Each folding propeller blade of a spraying drone swings on a bolt, and in flight it pulls outward on that bolt. The blade is glass-filled nylon and needs a bearing in its root.

- Bolt shoulder: 8 mm diameter, square to the blade.
- Blade root: 40 mm wide and 6.2 mm thick, with a rounded end 20 mm from the bolt's axis. Its hole will be moulded to suit a press fit.
- A plastic friction washer lies against each face of the root and must press on the blade.
- Pull: 3 kN at full speed. Pressure on the nylon: 35 MPa at most.
- Motion: occasional swings by hand, up to 108 degrees each way.
- Rain, dust and pesticide; no greasing.
- 240,000 a year.

Straight on the 8 mm bolt, the nylon would see 3,000 / (8 × 6.2) = 60 MPa, 1.7 times what is allowed. A plain ring of 18 mm outside diameter brings it down to 3,000 / (18 × 6) = 28 MPa. It still leaves 11 mm of plastic on each side of the hole, where the pull gives 3,000 / (22 × 6.2) = 22 MPa.

I make it 6 mm long in a 6.2 mm root, so it stays just below both faces and the washers press on the blade. The bore is 8.04 mm, for a close running fit on the shoulder.

Sintered bronze holds oil in its pores, which answers the ban on greasing. A plain ring without flanges or grooves is also an easy shape to press from powder, and 240,000 a year would justify the die.

But sintered bronze is too weak here. The bolt presses on the bore with 3,000 / (8 × 6) = 63 MPa, and makers rate oil-filled sintered bronze for only 20 to 60 MPa at rest. So I make the ring of solid tin bronze, hard-drawn CuSn8, turned from bar. That yields only above 200 MPa, three times the bolt's pressure, and it needs no grease for occasional swings by hand, when the rotor stands still and the pull is gone.

The model, in OpenSCAD:

```openscad
// Blade bush, turned from hard-drawn CuSn8 bar: the bolt's 63 MPa is too much for sintered bronze.

$fn = 96;

blade_bolt_d = 8;
blade_bush_d = 18;
blade_bush_l = 6;

blade_bush_bore = blade_bolt_d + 0.04;

eps = 0.01;

difference() {
    cylinder(d = blade_bush_d, h = blade_bush_l);
    translate([0, 0, -eps])
        cylinder(d = blade_bush_bore, h = blade_bush_l + 2 * eps);
}
```
